The hub joins a robot's turning deck to its bearing. Datum: the bearing's top face on the turn axis.

- Below: bearing ring, 200 mm bore, eight M6 threads on a 213 mm circle from 11.25°. A toothed ring, 200 mm bore and 20 mm high, lies on it. The same screws clamp both, and the hub centres both.
- Above: the deck's sheet at 31.47 mm, held by eight M6 screws on a 210 mm circle from 22.5°.
- Slip ring hung inside: 44 mm flange, 12 mm boss, three M3 on a 35 mm circle from 0°.
- Two connectors at (0, ±42), reaching 13.2 mm from their centres and floating 1 mm; M3 screws at x = ±21. Their 3 mm leads run outward along y, under the sheet.
- 6 mm pins at (55, 0), (80, −30), (−80, 30).
- Loads: 420 N down, 28 N·m turning, 40 N·m tilting.
- 400 a year.

Two rings must share one axis, so the hub is turned from 6061, and milling adds the rest. A 199.94 mm sleeve passes through the toothed ring and 3 mm into the bearing.

Above the sleeve a 230 mm flange, 11.5 mm thick, clamps the toothed ring and takes the deck's threads. The bearing screws sink into 6.5 mm counterbores, so the deck lies flat. Tilting puts about 4 x 40/(8 x 0.21) = 95 N on the most loaded deck screw, little for M6.

Inside, the sleeve is bored to 192 mm. That leaves a 9 mm web at the top, from which slip ring and connectors hang. The 32 mm connector windows leave room for the float. A groove 10 mm wide and 6 mm deep along y takes the leads under the deck. Four 44 mm windows remove about 0.15 kg. The pin holes are 5.98 mm for a press fit.

The model, in FreeCAD:

```python
"""Deck hub. The deck's seat; its sleeve centres the large pulley on the slewing ring, and its screws pass through that pulley."""

import math
import FreeCAD as App
import Part
from FreeCAD import Vector


def sin(angle):
    return math.sin(math.radians(angle))


def cos(angle):
    return math.cos(math.radians(angle))


def polar(radius, angle):
    return (radius * cos(angle), radius * sin(angle))


def ring(radius, count, start=0):
    return [polar(radius, start + 360 * k / count) for k in range(count)]


def corners(x, y):
    return [(sx * x, sy * y) for sx, sy in ((1, 1), (-1, 1), (-1, -1), (1, -1))]


HEAVY_PLATE = 9.53
LEAD_IN = 0.5
DOWEL_SEAT = 5.98  # a press fit for a 6 m6 pin
CLEAR = {3: 3.4, 4: 4.5, 5: 5.5, 6: 6.6, 8: 9, 10: 11}
POST_L = 119
CARRIAGE_TOP = 205
TABLE_UNDER = CARRIAGE_TOP + POST_L
TABLE_TOP = TABLE_UNDER + HEAVY_PLATE
SLEW_BORE = 200
SLEW_H = 20
SLEW_INNER_SCREWS = ring(106.5, 8, 11.25)
DECK_HUB_UNDER = TABLE_TOP + SLEW_H
DECK_PULLEY_H, DECK_HUB_TOP_R, DECK_HUB_ROOM, DECK_HUB_WEB, DECK_HUB_SPIGOT = 20, 115, 96, 9, 3
DECK_HUB_WINDOWS, DECK_HUB_WINDOW_D, DECK_HUB_GROOVE, DECK_HUB_SINK = corners(52, 44), 44, (10, 6), 6.5
GUIDE_PINS = [(80, -30), (-80, 30)]
SLIP_RING_SCREWS, SLIP_RING_NECK, INDEX_AT = ring(17.5, 3), 16, (55, 0)
PAN_UNDER = 385
PAN_SCREWS = ring(105, 8, 22.5)
LEAD_Y = 42
LEAD_WINDOW_D = 32
LEAD_SOCKET_SCREW = 21
LEADS = [(0, -LEAD_Y), (0, LEAD_Y)]
LEAD_SOCKET_SCREWS = corners(LEAD_SOCKET_SCREW, LEAD_Y)


def holes(points, d, depth=None, level=0):
    """Holes down from the level, or right through."""
    low, height = (level - depth, depth) if depth else (-500, 1000)
    return Part.makeCompound([Part.makeCylinder(d / 2, height, Vector(x, y, low)) for x, y in points])


def turned(*profile):
    """Revolves (radius, z) corners about z."""
    points = [Vector(r, 0, z) for r, z in profile]
    section = Part.Face(Part.makePolygon(points + points[:1]))
    return section.revolve(Vector(0, 0, 0), Vector(0, 0, 1), 360)


def deck_hub_blank():
    top, sleeve, low = PAN_UNDER - DECK_HUB_UNDER, SLEW_BORE / 2 - 0.03, -DECK_HUB_SPIGOT
    return turned((DECK_HUB_ROOM, low), (sleeve - LEAD_IN, low), (sleeve, low + LEAD_IN), (sleeve, DECK_PULLEY_H), (DECK_HUB_TOP_R, DECK_PULLEY_H),
                  (DECK_HUB_TOP_R, top), (SLIP_RING_NECK / 2, top), (SLIP_RING_NECK / 2, top - DECK_HUB_WEB), (DECK_HUB_ROOM, top - DECK_HUB_WEB))


top = PAN_UNDER - DECK_HUB_UNDER
groove_width, groove_depth = DECK_HUB_GROOVE

hub = deck_hub_blank()
hub = hub.cut(holes(DECK_HUB_WINDOWS, DECK_HUB_WINDOW_D))
hub = hub.cut(holes(LEADS, LEAD_WINDOW_D))
hub = hub.cut(Part.makeBox(groove_width, 300, groove_depth, Vector(-groove_width / 2, -150, top - groove_depth)))
hub = hub.cut(holes(SLEW_INNER_SCREWS, CLEAR[6]))
hub = hub.cut(holes(SLEW_INNER_SCREWS, 11, DECK_HUB_SINK, top))
hub = hub.cut(holes(PAN_SCREWS, 6))
hub = hub.cut(holes(SLIP_RING_SCREWS + LEAD_SOCKET_SCREWS, 3))
hub = hub.cut(holes([INDEX_AT, *GUIDE_PINS], DOWEL_SEAT))

result = hub.removeSplitter()
Part.show(result)
```
